A small post on a tape picker needs two soft-edged caps as its highest points, so that whatever touches that corner meets a smooth, rounded end.

Requirements, with heights from the shoulder that the cap stands on:

- It is pushed by hand tool onto a hexagonal plastic peg, 2.6 mm over the corners and 3 mm high, and stays on without glue.
- Its top stands between 9.5 and 11 mm high; the columns beside it end at 9 mm.
- Those columns, about 3.6 mm thick, stand 4.4 mm to each side, centre to centre. The cap must not touch them.
- It may meet a push of 5 N from any side.
- Dry rooms, 10 to 35 °C.
- 10,000 pieces a year.

The cap has to be smooth, slightly elastic and small, which suits a moulded acetal sleeve, closed at the top.

It is 4.8 mm across at the foot, which leaves about 0.2 mm to each column, and 10 mm high, so it stands 1 mm above them. The top edge is rounded by 1.4 mm.

The bore is 2.4 mm, so the peg's corners are squeezed by 0.1 mm each and grip. A round bore also means that the cap fits at any turn. The bore runs 8 mm deep although the peg is only 3 mm high: this keeps the wall near 1.2 mm and the roof at 2 mm, so no thick core is left to sink. A 0.3 mm lead-in starts it on the peg.

The model, in build123d:

```python
"""Post bumper."""

import math
from build123d import *

DRAFT = 0.6
LEAD_IN = 0.3
BUMPER_D = 4.8
BUMPER_H = 10
BUMPER_BORE = 2.4
ADD, CUT = Mode.ADD, Mode.SUBTRACT


def level(axis, at):
    return {"X": Plane.YZ.offset(at), "Y": Plane.XZ.offset(-at), "Z": Plane.XY.offset(at)}[axis]


def outline(points, r=0):
    turning = sum(a[0] * b[1] - a[1] * b[0] for a, b in zip(points, [*points[1:], points[0]]))
    with BuildSketch() as sketch:
        Polygon(*(points if turning > 0 else points[::-1]), align=None)
        if r:
            fillet(sketch.vertices(), r)
    return sketch.sketch


def turned(places, profile, mode=ADD, axis="Z"):
    """Revolves a profile of (radius, level) about each place."""
    way = -1 if axis == "Y" else 1
    points = [(r, way * h) for r, h in [(0, profile[0][1]), *profile, (0, profile[-1][1])]]
    solid = revolve(Plane.XZ * outline(points), Axis.Z, mode=Mode.PRIVATE)
    return add([level(axis, 0) * Pos(*place) * solid for place in places], mode=mode)


def bosses(places, d, start, end, mode=ADD, axis="Z", draft=DRAFT, lead=0):
    tip = d / 2 - abs(end - start) * math.tan(math.radians(draft))
    nose = [(tip, end - math.copysign(lead, end - start)), (tip - lead, end)] if lead else [(tip, end)]
    return turned(places, [(d / 2, start), *nose], mode, axis)


def holes(places, d, start, end, axis="Z", lead=LEAD_IN):
    """Straight holes with a lead-in at the start."""
    mouth = [(d / 2 + lead, start), (d / 2, start + math.copysign(lead, end - start))] if lead else [(d / 2, start)]
    return turned(places, [*mouth, (d / 2, end)], CUT, axis)


with BuildPart() as bumper:
    bosses([(0, 0)], BUMPER_D, 0, BUMPER_H)
    fillet(bumper.edges().sort_by(Axis.Z)[-1], 1.4)
    holes([(0, 0)], BUMPER_BORE, 0, BUMPER_H - 2)

result = bumper.part
```
